Hollow motor shaft that drives a gear's wave generator inside a sealed underwater actuator. z = 0 is the front bearing's front face, plus rearwards.
- Bearings, 15 x 24 x 5 mm, inner rings 17.9 mm outside: at z 0 to 5 and 25.7 to 30.7. A spring presses the rear one forwards with 45 to 75 N.
- Rotor: 20 mm bore, bonded on from behind, z 8.5 to 22.5.
- Wave generator: 15.03 mm bore, which slides on, z -8.3 to 0, against the front bearing. It is driven by a 2 x 2 x 6 mm key centred at z -4.2 and kept on by a spiral ring 1 mm thick.
- A 9.5 mm tube runs through the middle at a hundredth of the speed and must not be touched.
- Slow-turning screw heads lie at z -11; a fixed bush lies at z 32.3.
- 0.49 N m peak, 3,000 rpm.
- 300 a year.

The tube inside and the bearings outside leave little metal: a 10 mm bore, which clears the tube by 0.25 mm, under 15.01 mm seats. The load is small, so that is enough, and 303 turns well at these thin walls. The seats are ground.

The keyway is only 1.2 mm deep, which keeps 1.3 mm of wall below it. The peak torque puts 0.49 / 0.0075 = 65 N on the key, about 14 MPa on its 4 mm of straight flank.

A collar 23 mm across sets the rotor's place, and the 19.95 mm seat leaves room for adhesive. Both bearings sit against 17.5 mm shoulders, just under the inner rings' outside, so they don't rub the outer rings. Each diameter behind the collar is smaller than the last, so the rotor slides on from the back, and the rear bearing follows and is pressed onto its seat. A groove in front of the wave generator takes the spiral ring.

The model, in CadQuery:

```python
"""Rotor shaft. Here z runs forwards, and the front bearing's front face, the brief's z = 0, lies at FRONT_BALL = -39.5."""

import cadquery as cq

SLIP = 0.05
BEARING_GRIP = 0.01
EDGE = 0.3
SEAM = 0.2
WAVE_FRONT = -31.2
STACK_FRONT = -48
STACK_REAR = -62
ROTOR_ID = 20
ROTOR_COLLAR_D = 23
ROTOR_COLLAR_L = 2.5
BALL_ID = 15
BALL_W = 5
BALL_SEAT = BALL_ID + BEARING_GRIP
FRONT_BALL = -39.5
REAR_BALL = -65.2
ROTOR_TIP = -29.2
ROTOR_BORE = 10
SHOULDER_D = 17.5
CLIP_GROOVE_D = 14.3
CLIP_GROOVE_W = 1.1
KEY_W, KEY_L, KEY_DEPTH, KEY_Z = 2, 6, 1.2, -35.3  # DIN 6885 A


def section(*corners):
    """Half section of a round piece. A corner is (diameter, z), or (diameter, z, chamfer)."""
    points = []
    for before, (d, z, *cut), after in zip(corners[-1:] + corners, corners, corners[1:] + corners[:1]):
        if not cut:
            points.append((d / 2, z))
            continue
        for other in (before, after):
            way = cq.Vector((other[0] - d) / 2, other[1] - z).normalized()
            points.append((d / 2 + way.x * cut[0], z + way.y * cut[0]))
    return cq.Workplane("XZ").polyline(points).close()


def band(inner, outer, z0, z1):
    """Half section of a plain ring."""
    return section((inner, z0), (outer, z0), (outer, z1), (inner, z1))


def keyway():
    return cq.Workplane("YZ", origin=(BALL_SEAT / 2, 0, KEY_Z)).slot2D(KEY_L, KEY_W, 90)


front, collar, end = FRONT_BALL - BALL_W, STACK_FRONT + ROTOR_COLLAR_L, REAR_BALL - BALL_W
shaft = section(
    (ROTOR_BORE, ROTOR_TIP, SEAM),
    (BALL_ID - SLIP, ROTOR_TIP, EDGE),
    (BALL_ID - SLIP, WAVE_FRONT),
    (BALL_SEAT, WAVE_FRONT),
    (BALL_SEAT, front),
    (SHOULDER_D, front),
    (SHOULDER_D, collar),
    (ROTOR_COLLAR_D, collar, SEAM),
    (ROTOR_COLLAR_D, STACK_FRONT),
    (ROTOR_ID - SLIP, STACK_FRONT),
    (ROTOR_ID - SLIP, STACK_REAR, EDGE),
    (SHOULDER_D, STACK_REAR),
    (SHOULDER_D, REAR_BALL),
    (BALL_SEAT, REAR_BALL),
    (BALL_SEAT, end, EDGE),
    (ROTOR_BORE, end, SEAM),
).revolve(360, (0, 0, 0), (0, 1, 0))
clip_groove = band(CLIP_GROOVE_D, BALL_ID, WAVE_FRONT, WAVE_FRONT + CLIP_GROOVE_W).revolve(360, (0, 0, 0), (0, 1, 0))

result = shaft.cut(clip_groove).cut(keyway().extrude(-KEY_DEPTH))
```
